Cross beam of a moving gantry on an engraving machine. Datum: the beam's centre; x right, z up.

- It rests on two welded feet, from x = 438 to 586 on each side. The columns stand 1,040 mm apart.
- On its front, two rail pads 30 mm wide and 880 mm long are welded at z = ±107.5. Two pads for the screw drive, 100 mm high, are welded between them.
- The head weighs 51 kg. The cutter works 425 mm below the datum with up to 423 N front to back; the beam may give 0.03 mm at the cutter.
- Cables and tubes, a bundle of 52 x 22 mm, enter from below at x = -640. They leave at the rear at z = 23.5, and some at the front at z = 93.
- A cable shelf is screwed to the rear with M5 at z = -22, x = 0, ±280 and ±560. An M5 earth screw sits in front at x = -560, z = 120.
- Covers close it off at x = ±707; allow for end plates.
- 120 a year; keep it light, since it is accelerated.

The cutter hangs far below the beam, so twist matters more than bending. A closed box suits that: 300 x 100 x 5 mm tube weighs about 30 kg/m. Under 423 N it bends 0.007 mm over 1,040 mm, and its twist moves the cutter by 0.012 mm. Together that is 0.02 mm of the 0.03 allowed, but only if the section keeps its shape.

An empty box doesn't. The cutter's 180 N m pulls one rail pad and pushes the other with 840 N, some 40 mm from the edges of a 5 mm wall. The bare wall would give about 0.008 mm at each pad, which is 0.03 mm at the cutter, and the empty box would lean as well. That makes at least 0.05 mm and misses the 0.03. So six 5 mm plates, 270 mm high, stand across the inside at x = ±100, ±300 and ±500, clear of the cables. They go in through slots in the rear wall, and have 40 mm tabs through the front wall at z = ±107.5, which reach past both edges of the rail pads. They are welded from outside and ground flush, and the tube is straightened, before the rail pads go on. The model shows the slots welded shut. The plates add 6 kg.

What still gives is small. Each rail pad is a steel bar of 30 x 37 mm, loaded by two guide blocks with 420 N each. Between plates 200 mm apart it bends by up to 0.001 mm, and the plates shear by about as much. The cutter is four times as far from the beam's centre as the pads, so each of these is 0.004 mm there. With bending and twist that makes 0.007 + 0.012 + 0.004 + 0.004 = 0.027 mm, within the 0.03.

The rail pads end at x = ±440, short of the outermost plates. At the ends of the travel the outer blocks stand at x = ±375, 75 mm past the plates at ±300. There a pad gives about 0.002 mm, and the plate, which then carries both blocks, 0.0015 mm; at the cutter that is 0.008 and 0.006 mm. But so near the feet the beam bends only 0.003 mm and its twist gives 0.008 mm, so the sum is 0.003 + 0.008 + 0.008 + 0.006 = 0.025 mm.

The 300 mm height gives both rail pads a flat face to be welded to. The tube is S235, sawn to 1,398 mm, which leaves room for an 8 mm plate at each end.

The tube is also the cable duct. Three slots of 76 x 40 mm with 12 mm corners take the bundle in through the underside and out at rear and front. All lie at x = -640, outside the feet, so they weaken nothing between the supports. The M5 threads are tapped into the 5 mm wall in a jig. Two 9 mm holes through front and rear vent the tube for welding; the plates leave 10 mm free above and below, so that all of it vents.

The part in build123d (millimetres):

```python
"""Beam."""

from build123d import *

UP = (0, 0, 1)
RIGHT = (1, 0, 0)
FRONT = (0, -1, 0)
BACK = (0, 1, 0)
BOTH = (-1, 1)
PLATE = 3
X_RANGE = (-290, 310)
HEAD_X = -sum(X_RANGE) / 2
GUIDE_25 = dict(rail_w=23, rail_h=22, sunk=9, screw=6, w=48, h=40, gap=5.5, steel=58, cap=13, holes=(35, 35), thread=8)
TUBE, WALL, VENT_HOLE = 100, 5, 9
SIDE_TOP = 510
BEAM_VENTS = [(x * 540, TUBE / 2, -70) for x in BOTH]
GANTRY_Y = 810
Y_PAD_T = 21
Y_SEAT = SIDE_TOP + Y_PAD_T
TIE_Z = Y_SEAT + GUIDE_25["h"]
TIE_T = 24
TIE_TOP = TIE_Z + TIE_T
COLUMN_H = 382
BEAM_L = 1420
BEAM_H, BEAM_FOOT_T, BEAM_CAP_T = 300, 20, 8
BEAM_Z = TIE_TOP + COLUMN_H + BEAM_FOOT_T + BEAM_H / 2
BEAM_END = BEAM_L / 2 - PLATE - BEAM_CAP_T
BEAM_EARTH = (-560, 120)
CHAIN_H = 35
CHAIN_R = 75
Y_CHAIN = Plane((-640, GANTRY_Y + 80, TIE_TOP), BACK, UP)
X_CHAIN = Plane((HEAD_X + 118, 950, BEAM_Z + BEAM_H / 2 + 2 * PLATE), RIGHT, UP)
X_TRAY_SCREW_XS, X_TRAY_DROP = [-560 + 280 * k for k in range(5)], 28
SLOT_L = 76
SLOT_W = 40
SLOT_R = 12
MOTOR_SLOT_Z = 93
X_RAIL_SPAN = 215
RIB_XS, RIB_H, RIB_TAB = (-500, -300, -100, 100, 300, 500), 270, 40  # plates across the inside, as thick as the wall
RIB_GAP, RIB_WELD = 1, 2  # free of the front wall between the tabs; weld over the edges, ground flush
Y_LOW, X_LOW = [chain.origin.Z + CHAIN_H / 2 - 2 * CHAIN_R for chain in (Y_CHAIN, X_CHAIN)]  # the middle of each lower run


def span(size, middle=0):
    return middle - size / 2, middle + size / 2


def on_y(y, points):
    return [(x, y, z) for x, z in points]


def spots(points, out):
    """A place at each point, with z along out."""
    return [Plane(p, z_dir=out).location for p in points]


def block(xs, ys, zs, r=0, plane=Plane.XY, mode=Mode.ADD, taper=0):
    """A rectangle with corners r, extruded from zs[0] to zs[1]."""
    with BuildSketch(plane.offset(zs[0])) as sketch:
        with Locations((sum(xs) / 2, sum(ys) / 2)):
            Rectangle(abs(xs[1] - xs[0]), abs(ys[1] - ys[0]))
        if r:
            fillet(sketch.vertices(), r)
    extrude(sketch.sketch, zs[1] - zs[0], mode=mode, taper=taper)


def hollow_section(plane, w, h, wall, ends, r=None):
    """EN 10219 box section along the plane's normal."""
    r = r or 2 * wall
    block(span(w), span(h), ends, r, plane)
    block(span(w - 2 * wall), span(h - 2 * wall), ends, r - wall, plane, Mode.SUBTRACT)


def hole(points, out, d, depth):
    """Holes into a face that looks along out."""
    with Locations(*spots(points, out)):
        Cylinder(d / 2, depth, align=(Align.CENTER, Align.CENTER, Align.MAX), mode=Mode.SUBTRACT)


def cable_slot(plane, at, zs):
    block(span(SLOT_L, at[0]), span(SLOT_W, at[1]), zs, SLOT_R, plane, Mode.SUBTRACT)


x = Y_CHAIN.origin.X
tray_z = X_CHAIN.origin.Z - 2 * CHAIN_R - BEAM_Z
with BuildPart() as p:
    hollow_section(Plane.YZ, TUBE, BEAM_H, WALL, span(2 * BEAM_END))
    for rib_x in RIB_XS:  # drawn with their slots welded shut
        block(span(WALL, rib_x), (WALL + RIB_GAP - TUBE / 2, TUBE / 2 - RIB_WELD), span(RIB_H))
        for tab_z in span(X_RAIL_SPAN):  # level with the rail pads, which end short of the outermost plates
            block(span(WALL, rib_x), (RIB_WELD - TUBE / 2, 0), span(RIB_TAB, tab_z))
    cable_slot(Plane.XY, (x, 0), (-BEAM_H / 2, WALL - BEAM_H / 2))
    cable_slot(Plane.XZ, (x, MOTOR_SLOT_Z), (TUBE / 2 - WALL, TUBE / 2))
    cable_slot(Plane.XZ, (x, X_LOW - BEAM_Z), (-TUBE / 2, WALL - TUBE / 2))
    hole([(x, TUBE / 2, tray_z - X_TRAY_DROP) for x in X_TRAY_SCREW_XS], BACK, 5, WALL)
    hole(BEAM_VENTS, BACK, VENT_HOLE, TUBE)
    hole(on_y(-TUBE / 2, [BEAM_EARTH]), FRONT, 5, WALL)

result = p.part
```
